Between the two frame plates of a spraying drone, 30 mm apart, a block holds the top of each landing leg. Take the lower plate's top face as datum, and measure outboard from a line of two M4 frame bolts, 14 mm apart, that pass through both plates and the block. The leg is an 18 mm tube that leans out by 14° going down. Its axis crosses the datum 21.8 mm outboard, midway between the bolts, and it ends about 22 mm above the datum. A 4.5 mm cross hole goes through the leg 15 mm from its top. The body's opening round the block is about 29 mm wide. In a hard landing the foot, 48 mm further out than the block's mouth, is pushed up with 608 N. Wet outdoor use; 1,600 a year.

The landing load should go into solid metal and not into the cross screw. The bore is therefore blind: the leg's end bottoms in it, and the screw only keeps the leg from dropping out.

The block is sawn from 25 × 30 mm 6061 bar, so its height fits between the plates without milling. The outer end is sawn at 14°, parallel to the leg, which leaves an even 2.3 mm wall outside the 18.1 mm bore. The side walls are 3.4 mm, and the 25 mm width clears the body's opening.

The foot's moment is 608 N × 48 mm = 29 N·m. Over 23 mm of engagement the pressure peaks near 6M/(dL²) = 18 MPa at the mouth. As hoop tension in the thinnest wall that is about 72 MPa, roughly a quarter of the alloy's yield.

The two frame bolts pass through 4.5 mm holes inboard of the bore, with more than 6 mm of metal left between at the closest.

The part in CadQuery (millimetres):

```python
"""Leg socket. x runs outboard and z up; the lower plate's top face is at z = 197, the line of the two frame bolts at x = 113.5, its middle at y = 0."""

import math
import cadquery as cq

SIDES = (1, -1)
ARM_Z = 212
CLEAR = {3: 3.4, 4: 4.5, 5: 5.5}  # clearance holes, ISO 273
CLAMP_H = 15
FLOOR_TOP, DECK_UNDER = ARM_Z - CLAMP_H, ARM_Z + CLAMP_H
LEG_D = 18
LEG_SPLAY = 14
FOOT_X, FOOT_H = 183, 4
FOOT_Z = FOOT_H * math.cos(math.radians(LEG_SPLAY)) + (LEG_D / 2 - 1) * math.sin(math.radians(LEG_SPLAY))
LEG_L = 220
LEG_SCREW_AT = 205
SOCKET_X, SOCKET_W, SOCKET_BOLT = (108, 147), 25, (113.5, 7)

LEG_FRAME = cq.Plane(
    origin=(FOOT_X, 0, FOOT_Z),
    xDir=(math.cos(math.radians(LEG_SPLAY)), 0, math.sin(math.radians(LEG_SPLAY))),
    normal=(-math.sin(math.radians(LEG_SPLAY)), 0, math.cos(math.radians(LEG_SPLAY))),
)  # z runs up a right-hand leg
SOCKET_BORE = LEG_D + 0.1
SOCKET_SIDE = [(SOCKET_X[0], FLOOR_TOP), (SOCKET_X[1], FLOOR_TOP), (SOCKET_X[1] - 2 * CLAMP_H * math.tan(math.radians(LEG_SPLAY)), DECK_UNDER), (SOCKET_X[0], DECK_UNDER)]

leg_bore = cq.Workplane(LEG_FRAME).workplane(offset=LEG_L).circle(SOCKET_BORE / 2).extrude(-4 * CLAMP_H)
leg_screw = (
    cq.Workplane("XZ", origin=LEG_FRAME.toWorldCoords((0, 0, LEG_SCREW_AT)))
    .circle(CLEAR[4] / 2)
    .extrude(SOCKET_W / 2, both=True)
)
frame_bolts = (
    cq.Workplane("XY", origin=(0, 0, DECK_UNDER))
    .pushPoints([(SOCKET_BOLT[0], s * SOCKET_BOLT[1]) for s in SIDES])
    .circle(CLEAR[4] / 2)
    .extrude(-2 * CLAMP_H)
)

socket = (
    cq.Workplane("XZ")
    .polyline(SOCKET_SIDE)
    .close()
    .extrude(SOCKET_W / 2, both=True)
    .cut(leg_bore)
    .cut(leg_screw)
    .cut(frame_bolts)
)

result = socket
```
